Books stand on three loose shelves in an open case 1,100 mm square outside and 1,062 mm inside. This part is the case's left wall; 400 a year.

Heights are from the case's lower outer face, depths from its rear edge.

- Meets the top and bottom boards on 45° planes, with no end grain showing.
- Those boards have holes for 6 x 25 dowels, square to the joint, at depths 45, 140 and 235, 6 mm along the joint from the inner corner. Half of each dowel belongs here.
- Finished depth 280 mm, including 2 mm of ash edging.
- A 4 mm back panel overlaps the inner face's line by 11.5 mm; its front face is at depth 5.
- Shelf supports have 5 mm pins, 8 mm long, at heights 269.5, 599.5 and 884.5, depths 40 and 230. Each must move 32 mm up or down.
- A pin carries 82 N.
- The outer face is visible.

A mitre hides the end grain but leaves little wood for dowels. Bored at the middle of the joint, a 13 mm hole would break through the outer face of a 19 mm board. Set 6 mm from the inner corner, it stops about 3.5 mm short.

I choose plywood with ash veneer on both faces, 1,100 mm long outside and 278 mm deep before edging. It is edged first and mitred afterwards, so the edging meets its neighbour in the same clean cut.

The back's rebate, 12 mm wide and 5 mm deep, runs straight through. At the corners it continues into the next board's rebate, so the router needs no stops.

Three rows of pin holes at each shelf position, two deep, make 18 holes. They are 5 mm across and 10 mm deep, which leaves 9 mm of board behind them. On a pin 5 mm across and 8 mm long, 82 N presses at only about 2 MPa on average.

CAD program (FreeCAD, mm):

```python
"""Hutch side left, lying with its inner face on z = 0 and its rear edge on y = 0.

x = 0 is the middle of its height, and its upper end points to -x.
BASE_TOP, HUTCH_MID and SHELF_Z are heights from the floor; the case's lower outer face is at BASE_TOP.
"""

import math

import FreeCAD as App
import Part
from FreeCAD import Vector

LEFT, RIGHT = -1, 1
WIDTH = 1100  # also the hutch's height
BOARD = 19  # plywood, bought with ash veneer on both faces
LIPPING = 2
REBATE_W = 12
REBATE_D = 5
INSIDE = WIDTH - 2 * BOARD
PEG_D = 6
PEG_L = 25
GLUE_ROOM = 1
LEG_H = 175
BASE_H = 455
BASE_TOP = LEG_H + BASE_H
HUTCH_D = 280
HUTCH_MID = BASE_TOP + WIDTH / 2
MITRE_Y, MITRE_IN = (-45, -140, -235), 6  # dowels, from the rear and the inner corner
SHELF_D = 260
SHELF_Z = [BASE_TOP + z for z in (274, 604, 889)]  # undersides
SUPPORT_D, SUPPORT_DEPTH, SUPPORT_UP = 5, 10, 4.5  # 5 mm shelf support
SUPPORT_IN, SUPPORT_PITCH = 35, 32  # spare holes above and below


def support_holes(hand, middle, shelves, depth, steps=(-1, 0, 1)):
    rows = (-REBATE_D - SUPPORT_IN, -REBATE_D - depth + SUPPORT_IN)
    return [(hand * (z - SUPPORT_UP - middle + k * SUPPORT_PITCH), y) for z in shelves for y in rows for k in steps]


def make_mitred_board():
    corners = [(-WIDTH / 2, -BOARD), (WIDTH / 2, -BOARD), (INSIDE / 2, 0), (-INSIDE / 2, 0)]
    profile = Part.makePolygon([Vector(x, 0, z) for x, z in corners + corners[:1]])
    board = Part.Face(profile).extrude(Vector(0, -(HUTCH_D - LIPPING), 0))
    rebate = Part.makeBox(WIDTH, REBATE_D, REBATE_W, Vector(-WIDTH / 2, -REBATE_D, -REBATE_W))
    board = board.cut(rebate)
    offset = MITRE_IN / math.sqrt(2)
    for hand in (LEFT, RIGHT):
        for y in MITRE_Y:
            start = Vector(hand * (INSIDE / 2 + offset), y, -offset)
            peg_hole = Part.makeCylinder(PEG_D / 2, (PEG_L + GLUE_ROOM) / 2, start, Vector(-hand, 0, -1))
            board = board.cut(peg_hole)
    return board


hand = LEFT

holes = [
    Part.makeCylinder(SUPPORT_D / 2, SUPPORT_DEPTH, Vector(x, y, 0), Vector(0, 0, -1))
    for x, y in support_holes(hand, HUTCH_MID, SHELF_Z, SHELF_D)
]
result = make_mitred_board().cut(Part.makeCompound(holes))
Part.show(result)
```
